Your part fixes the end of a steel lifting tape to a robot's bin gripper, and also connects it electrically, since the tape feeds the gripper with 1.4 A at 24 V.

The tape is 16 mm wide and 0.15 mm thick, hangs vertically and has a hole punched near its end for an M4 screw. It lies against the front of an insulating block that stands on the gripper's metal plate. The block is 40 mm wide and 26 mm high, with M4 threads through it at -13, 0 and 13 mm from the middle, 18 mm above the plate. A cable lug for M4 has to go under one of the outer screws.

Normally the tape pulls 100 N. When the gripper snags, one tape may see 600 N. Keep live metal at least 5 mm from the plate and 3 mm from the metal cover, whose underside is 29.5 mm above it. At the two front tapes the head of an M4 button screw hangs 2.2 mm below the cover and counts as part of it. Its centre is 22 mm to one side of the tape's middle and about 2 mm in front of the block's face.

Four tapes per robot: 8,000 pieces a year.

A flat steel plate under three screws answers both jobs. The middle screw passes through the tape's hole, so the tape cannot creep out. The outer two stand clear of the tape's edges and press the plate down on both sides of it.

I make it 40 mm wide, like the block, and 18 mm high, from 8 to 26 mm above the gripper plate. That keeps live metal 8 mm from the plate and 3.5 mm from the cover's sheet. At the two front tapes it is not enough: the screw head under the cover reaches down to 27.3 mm, and the clamp's rounded top corner comes within about 2 mm of it, where 3 mm are needed. So the clamp's top edge must come down from 26 to 24 mm, which leaves at least 3.3 mm. The heads of its own screws reach up to 21.5 mm and still lie wholly on it. Steel 3 mm thick stays stiff between screws 13 mm apart, so the tape is gripped across its width and not only at its hole.

The holes are 4.5 mm and the corners are rounded by 2 mm. The part is laser-cut from S235 with no bends. It is then tumbled, because a burr would nick a tape 0.15 mm thick, and zinc plated, so that the contact to tape and lug does not rust.

The part in CadQuery (millimetres):

```python
"""Tape clamp, drawn lying flat: y is the height above the gripper plate, and the face on z = 0 presses on the tape."""

import cadquery as cq

BAR_W = 40
ANCHOR_H, CLAMP_T = 26, 3
CLAMP_SCREWS = [(x, 18) for x in (-13, 0, 13)]  # the middle one passes through the tape
CLEAR = {3: 3.4, 4: 4.5, 5: 5.5, 6: 6.6, 8: 9}


def span(x0, x1, y0, y1, height, radius=0):
    """A plate between two pairs of coordinates, standing on z = 0."""
    plate = (
        cq.Workplane("XY")
        .center((x0 + x1) / 2, (y0 + y1) / 2)
        .rect(abs(x1 - x0), abs(y1 - y0))
        .extrude(height)
    )
    return plate.edges("|Z").fillet(radius) if radius else plate


clamp = span(-BAR_W / 2, BAR_W / 2, 8, ANCHOR_H, CLAMP_T, 2).cut(
    cq.Workplane("XY").pushPoints(CLAMP_SCREWS).circle(CLEAR[4] / 2).extrude(CLAMP_T)
)

result = clamp
```
